Cover for the gearbox of a robot vacuum's side brush, among hair and dust; 300,000 a year. Plan datum: motor axis. Heights: down from the seam, in mm.

Housing outline at the seam: blended circles of radius 17.8 at (0, 0), 9.5 at (-5, 10.4), 11.2 at (8.7, 11.3) and 11.8 at (14, 0.5). Rebate 1.15 deep, 0.92 inside the edge. Screw pilots of 1.6 at (-11.3, 20), (14.5, 23.1), (4.9, -12.1) and (-13, 0.9). Peg holes of 1.2 at (-5.6, 20.8) and (8.4, 23.3). A 4 mm post passes at (15.3, -12.9).

Support 2 mm pins at (-3.4, 9.4), ending at 4.5, and (8.5, 11.1), ending at 5.4. Hold a 10 x 3.5 bush, from 3.1, for the 6.9 shaft at (14, 0.5), under 10 N. The first pin's gear reaches 1.7; the output wheel (radius 9.35), 2.5; the second pin's pinion (3.65), 2.6. Brush hub starts at 8.6.

ABS, moulded with a straight pull and parted at the seam, suits a shallow shell with everything standing along one axis. Most of the plate is 1.3 mm thick with its inside at 2.2 mm. Round the output wheel and its pinion it steps 0.9 mm further out, so only the last stage pays for the depth.

A lip 0.9 mm thick enters the housing's rebate with 0.1 mm of play and keeps grease in. It is broken beside the chassis post, where the outline is hollowed. Two pegs locate the cover and four screws hold it.

The pins sit in 2.05 mm sockets under small caps. The bush presses into a 9.92 mm seat and stops on a 1.2 mm lip, whose 7.15 mm hole leaves 0.125 mm round the shaft. Two rings outside, 17.6 and 12.6 mm across, keep hair from that gap. The inner one ends at 9.8 mm, past the start of the brush's hub.

CAD program (build123d, mm):

```python
"""Cover. The origin is on the motor's axis, 9.3 mm above the seam; z points up, toward the motor."""

import math
from build123d import *

def polar(radius, angle, centre=(0, 0)):
    return (centre[0] + radius * math.cos(math.radians(angle)), centre[1] + radius * math.sin(math.radians(angle)))


def corner_angle(side_a, side_b, opposite):
    return math.degrees(math.acos((side_a**2 + side_b**2 - opposite**2) / (2 * side_a * side_b)))


def level(z):
    return Plane.XY.offset(z)


DRAFT = 0.75
LEAD_IN, ROOT_R = 0.3, 0.35
BUSH_GRIP = 0.08  # of a bush in a moulded seat
MODULE = 0.5
MOTOR_TEETH, FIRST_TEETH, PINION_TEETH, WHEEL_TEETH = 10, 30, 12, 36
FIRST_CENTRES, LATER_CENTRES = MODULE * (MOTOR_TEETH + FIRST_TEETH) / 2, MODULE * (PINION_TEETH + WHEEL_TEETH) / 2
OUTPUT_RADIUS, OUTPUT_ANGLE = 14, 2
SECOND_ANGLE = OUTPUT_ANGLE + corner_angle(OUTPUT_RADIUS, OUTPUT_RADIUS, LATER_CENTRES)
FIRST_ANGLE = SECOND_ANGLE + corner_angle(OUTPUT_RADIUS, FIRST_CENTRES, LATER_CENTRES)
FIRST_AT = polar(FIRST_CENTRES, FIRST_ANGLE)
SECOND_AT, OUTPUT_AT = polar(OUTPUT_RADIUS, SECOND_ANGLE), polar(OUTPUT_RADIUS, OUTPUT_ANGLE)
WHEEL_W = 2
WHEEL_GAP = 0.9  # between the wheels' faces; end play and rocking take 0.6 of it at most
FIRST_Z = -2.4  # motor-side face of each wheel
SECOND_Z = FIRST_Z - WHEEL_W - WHEEL_GAP
FIRST_LENGTH = 8.6
SECOND_LENGTH = 6.6
FIRST_RECESS = 0.9
GEAR_PLAY = 0.15  # at each end
PIN_LENGTH = 13.8
PIN_FLOOR = 0.9
PIN_SOCKET_D = 2.05
OUTPUT_BUSH_D = 10
OUTPUT_BUSH_LENGTH = 3.5
COLLAR_D = 35.4
LOBES = [((-5, 10.4), 9.4), ((8.7, 11.3), 11.1), (OUTPUT_AT, 11.7)]
VALLEY_RADII = (7, 2.5)
SEAM_Z, EDGE_R = -9.3, 0.5
SEAM_GROWTH = -SEAM_Z * math.tan(math.radians(DRAFT))
WALL = 1.2
BOSSES, BOSS_D, BOSS_NECK_R = [(-11.3, 20), (14.5, 23.1)], 5, 0.7
POSTS = [polar(13, -68), polar(13, 176)]
LUGS = [(-5.6, 20.8), (8.4, 23.3)]
LUG_W = 2.8
LUG_END_Z = -12.1
LUG_EDGE_R = 0.3
PEG_D = 1.05
PEG_H = 1.1
EARS = [((21.4, 17.2), 25, -1.2), ((-17, 13.6), 162, -1.2), ((15.3, -12.9), -58, 2.5)]  # hole, direction, face
BLEND_R = 0.4
LOW_EAR_AT = EARS[2][0]
POST_SEAT_D = 4.3
RELIEF_R = POST_SEAT_D / 2 + SEAM_GROWTH
BACK_Z, PLATE_Z = -12.8, -11.5
COVER_BOSS_D, SEAM_R = 5.8, 0.2
SCREW_HOLE_D, HEAD_ROOM_D, COVER_POST_D = 2.3, 4.2, 6.2
LIP_T, LIP_H, LIP_PLAY, REBATE_WALL = 0.9, 1, 0.1, 0.92
LIP_BREAK_R = 5.6
PAN_DEPTH, PAN_WALL, PAN_PINION_D, PAN_BLEND_R, PAN_EDGE_R = 0.9, 1.1, 8.4, 2, 0.8  # the plate steps out round the last stage
NOSE_D, NOSE_LIP, NOSE_HOLE_D = 12.6, 1.2, 7.15
PIN_CAP_D = 4.2
GUARD_D, GUARD_T, GUARD_H, INNER_GUARD_H = 17.6, 1, 2.6, 2  # two rings make a labyrinth with the brush's hub, against hair


def case_outline(grow=0, ring_d=COLLAR_D, bosses=False, relief=0):
    """The gearbox in plan: the motor's circle and a lobe round each wheel, with blended valleys."""
    with BuildSketch(mode=Mode.PRIVATE) as outline:
        for centre, radius in LOBES:
            with Locations(centre):
                Circle(radius)
        Circle(ring_d / 2)
        for k, blend in enumerate(VALLEY_RADII):
            between = (Vector(LOBES[k][0]) + Vector(LOBES[k + 1][0])).normalized() * (COLLAR_D / 2 + 3)
            fillet(outline.vertices().sort_by_distance(between)[0], blend)
        if bosses:
            for centre in BOSSES:
                with Locations(centre):
                    Circle(BOSS_D / 2)
                fillet([v for v in outline.vertices() if abs(math.dist((v.X, v.Y), centre) - BOSS_D / 2) < 0.01
                        and any(abs(math.dist((v.X, v.Y), c) - r) < 0.01 for c, r in LOBES)], BOSS_NECK_R)
        if grow:
            offset(amount=grow)
        if relief:  # of this radius, for the chassis post under the lower ear
            with Locations(LOW_EAR_AT):
                Circle(relief, mode=Mode.SUBTRACT)
            fillet([v for v in outline.vertices() if abs(math.dist((v.X, v.Y), LOW_EAR_AT) - relief) < 0.01], 2 * ROOT_R)
    return outline.sketch


def lug_outlines():
    with BuildSketch(mode=Mode.PRIVATE) as outline:
        with Locations(*[(x, y - LUG_W / 2) for x, y in LUGS]):
            SlotCenterToCenter(LUG_W, LUG_W, rotation=90)
    return outline.sketch


def turned(*corners):
    """A half section in the XZ plane, from (radius, z) corners, to revolve about z."""
    with BuildSketch(mode=Mode.PRIVATE) as section:
        Polygon(*corners, align=None)
    return Plane.XZ * section.sketch


def socket(d, depth, lead_in=LEAD_IN, taper=0):
    """A blind hole from z = 0 downward, with a lead-in at its mouth; a tapered one is d across half way down."""
    lean = depth / 2 * math.tan(math.radians(taper))
    with BuildPart(mode=Mode.PRIVATE) as hole:
        revolve(turned((0, -depth), (d / 2 - lean, -depth), (d / 2 + lean, -lead_in), (d / 2 + lean + lead_in, 0), (0, 0)), Axis.Z)
    return hole.part


def drafted(sketch, foot_z, top_z, angle=DRAFT, edge_r=0):
    """A plan, raised or hung from foot_z, that narrows toward top_z; edge_r rounds its end."""
    up = 1 if top_z > foot_z else -1
    with BuildPart(mode=Mode.PRIVATE) as bodies:
        for island in sketch.faces():
            with BuildPart() as body:
                extrude(level(foot_z) * island, abs(top_z - foot_z), dir=(0, 0, up))
                draft([face for face in body.faces() if abs(face.normal_at().Z) < 0.5], Plane((0, 0, foot_z), z_dir=(0, 0, up)), angle)
                if edge_r:
                    fillet(body.edges().group_by(Axis.Z)[-1 if up > 0 else 0], edge_r)
    return bodies.part


def circles(centres, d):
    with BuildSketch(mode=Mode.PRIVATE) as plan, Locations(*centres):
        Circle(d / 2)
    return plan.sketch


def from_above(points, z):
    return Locations(*[(x, y, z) for x, y in points])


FIRST_BOSS_Z, SECOND_BOSS_Z = FIRST_Z - FIRST_RECESS + GEAR_PLAY, SECOND_Z + GEAR_PLAY
PIN_SEATS = [(FIRST_AT, FIRST_BOSS_Z, 0), (SECOND_AT, SECOND_BOSS_Z, -PIN_FLOOR)]
FIRST_END_Z, SECOND_END_Z = FIRST_Z - FIRST_LENGTH - GEAR_PLAY, SECOND_Z - SECOND_LENGTH - GEAR_PLAY
PAN_Z, PAN_BACK_Z = PLATE_Z - PAN_DEPTH, BACK_Z - PAN_DEPTH
NOSE_Z = PAN_Z - OUTPUT_BUSH_LENGTH - NOSE_LIP
LIP_GROWTH = SEAM_GROWTH - REBATE_WALL - LIP_PLAY


def pan_outline(grow=0):
    """The room for the output wheel and the pinion that drives it."""
    with BuildSketch(mode=Mode.PRIVATE) as outline:
        with Locations(OUTPUT_AT):
            Circle(LOBES[2][1] + LIP_GROWTH - LIP_T + grow)
        SlotCenterPoint((Vector(OUTPUT_AT) + Vector(SECOND_AT)) / 2, SECOND_AT, PAN_PINION_D + 2 * grow)
        fillet(outline.vertices().sort_by_distance((*OUTPUT_AT, 0))[:2], PAN_BLEND_R - grow)
    return outline.sketch


def guard_ring(d, foot_z, height):
    with BuildPart(mode=Mode.PRIVATE) as guard:
        add(drafted(circles([OUTPUT_AT], d), foot_z, foot_z - height))
        add(drafted(circles([OUTPUT_AT], d - 2 * GUARD_T), foot_z - height, foot_z), mode=Mode.SUBTRACT)
        fillet(guard.edges().group_by(Axis.Z)[0], LUG_EDGE_R)
    return guard.part


with BuildPart() as cover:
    add(drafted(case_outline(SEAM_GROWTH, relief=RELIEF_R), SEAM_Z, BACK_Z, edge_r=EDGE_R))
    # Screw bosses and lugs that meet those of the housing
    for outline, end_z in ((circles(BOSSES, COVER_BOSS_D), PLATE_Z), (lug_outlines(), LUG_END_Z)):
        add(drafted(outline, SEAM_Z, end_z, edge_r=LUG_EDGE_R))
        fillet(cover.edges(Select.NEW).group_by(Axis.Z)[0], BLEND_R)
    fillet(cover.faces().sort_by(Axis.Z)[-1].edges(), SEAM_R)
    with BuildPart() as pegs:
        with from_above(LUGS, SEAM_Z):
            Cylinder(PEG_D / 2, PEG_H, align=(Align.CENTER, Align.CENTER, Align.MIN))
        chamfer(pegs.edges().group_by(Axis.Z)[-1], 0.2)
    # Lip inside the seam, broken where the output wheel passes the lower ear
    with BuildPart() as lip:
        extrude(level(SEAM_Z) * case_outline(LIP_GROWTH, relief=LIP_BREAK_R), LIP_H, dir=(0, 0, 1))
        chamfer(lip.edges().group_by(Axis.Z)[-1], 0.2)
    # Gear room, with the pan round the last stage
    add(drafted(pan_outline(PAN_WALL), PLATE_Z, PAN_BACK_Z, edge_r=PAN_EDGE_R))
    add(drafted(case_outline(LIP_GROWTH - LIP_T, relief=RELIEF_R + WALL), SEAM_Z + LIP_H, PLATE_Z, edge_r=ROOT_R), mode=Mode.SUBTRACT)
    add(drafted(pan_outline(), SEAM_Z + LIP_H, PAN_Z, edge_r=ROOT_R), mode=Mode.SUBTRACT)
    # Posts and pin bosses inside; pin caps, bush nose and guard rings outside
    add(drafted(circles(POSTS, COVER_POST_D), PLATE_Z, SEAM_Z))
    for (centre, _, head_z), floor_z, boss_z in zip(PIN_SEATS, (PLATE_Z, PAN_Z), (FIRST_END_Z, SECOND_END_Z)):
        socket_z = head_z - PIN_LENGTH - 0.2
        add(drafted(circles([centre], PIN_CAP_D), floor_z, boss_z))
        add(drafted(circles([centre], PIN_CAP_D), floor_z, socket_z - PIN_FLOOR, edge_r=EDGE_R))
        with from_above([centre], boss_z):
            add(socket(PIN_SOCKET_D, boss_z - socket_z), mode=Mode.SUBTRACT)
    add(drafted(circles([OUTPUT_AT], NOSE_D), NOSE_Z, PAN_BACK_Z, -DRAFT))
    add(guard_ring(NOSE_D, NOSE_Z, INNER_GUARD_H))
    add(guard_ring(GUARD_D, PAN_BACK_Z, GUARD_H))
    with from_above([OUTPUT_AT], PAN_Z):
        add(socket(OUTPUT_BUSH_D - BUSH_GRIP, OUTPUT_BUSH_LENGTH), mode=Mode.SUBTRACT)
        add(socket(NOSE_HOLE_D, PAN_Z - NOSE_Z), mode=Mode.SUBTRACT)
    with from_above(BOSSES + POSTS, SEAM_Z):
        add(socket(SCREW_HOLE_D, SEAM_Z - PLATE_Z, 0.1, DRAFT), mode=Mode.SUBTRACT)
    add(drafted(circles(BOSSES + POSTS, HEAD_ROOM_D), BACK_Z, PLATE_Z), mode=Mode.SUBTRACT)

result = cover.part
```
